We need the closed wall panel beside the high-voltage room of an outdoor substation module.

Measured from the module's front, it fills the side wall from 195 to 1130 mm. At both ends the neighbouring wall pieces turn their edges 50 mm inward. The foot stands on the steel floor plate and the top is 1926 mm higher, where the eave rests on it. Snow puts 1.7 N on each millimetre of that top edge. Inside, the front of the switch cell meets the panel 400 mm from the module's front.

The wall keeps people and rain out (IP23) at -45 to +40 °C. Weight counts: the module is estimated at 2150 kg and the crane lifts 2500 kg. The yearly need is 120 panels, one for each module.

A flat sheet of this size would flap and buckle, while a thick one would use up the crane's margin. The panel is therefore 2 mm S235 with both upright edges folded in by 50 mm. It measures 935 x 1926 mm and weighs (935 + 2 x 50) x 1926 x 2 x 7.85e-6 = 31 kg.

The folds lie flat against the neighbours' turned edges and are welded to them. Each seam becomes an upright rib 4 mm thick and 50 mm deep, on the inside, so the outer face stays flush. Snow brings 1.7 x 935 = 1.6 kN. The panel's own two folds, 200 mm² together, could carry that at 8 MPa.

Top and foot stay unfolded, since the foot is welded to the floor plate and the eave covers the top. Two straight bends after laser cutting need no press tool, which suits 120 a year. Powder coating follows once the housing is welded.

The part in FreeCAD (millimetres):

```python
"""Front side panel.

x = 0 is the middle of its length, 662.5 mm from the module's front; y = 0 is the outer face, with +y inward; z = 0 is the foot.
"""

import FreeCAD as App
import Part
from FreeCAD import Vector

SKIN, WALL_D = 2, 50
BASE_H = 100
FLOOR_T = 4
FLOOR_Z = BASE_H + FLOOR_T
WALL_TOP = 2030
WALL_H = WALL_TOP - FLOOR_Z
POST_SIDE, SEAM_Y = 195, 1130


def rounded_box(length, y, radius):
    """A box from y to WALL_D, with its two upright edges at y rounded."""
    box = Part.makeBox(length, WALL_D - y, WALL_H, Vector(-length / 2, y, 0))
    edges = [
        e for e in box.Edges
        if abs(e.CenterOfMass.y - y) < 0.01 and abs(e.CenterOfMass.z - WALL_H / 2) < 0.01
    ]
    return box.makeFillet(radius, edges)


def wall_skin(length):
    """Sheet with both sides folded back; the inside bend radius is the sheet's thickness."""
    outside = rounded_box(length, 0, 2 * SKIN)
    inside = rounded_box(length - 2 * SKIN, SKIN, SKIN)
    return outside.cut(inside)


result = wall_skin(SEAM_Y - POST_SIDE)
Part.show(result)
```
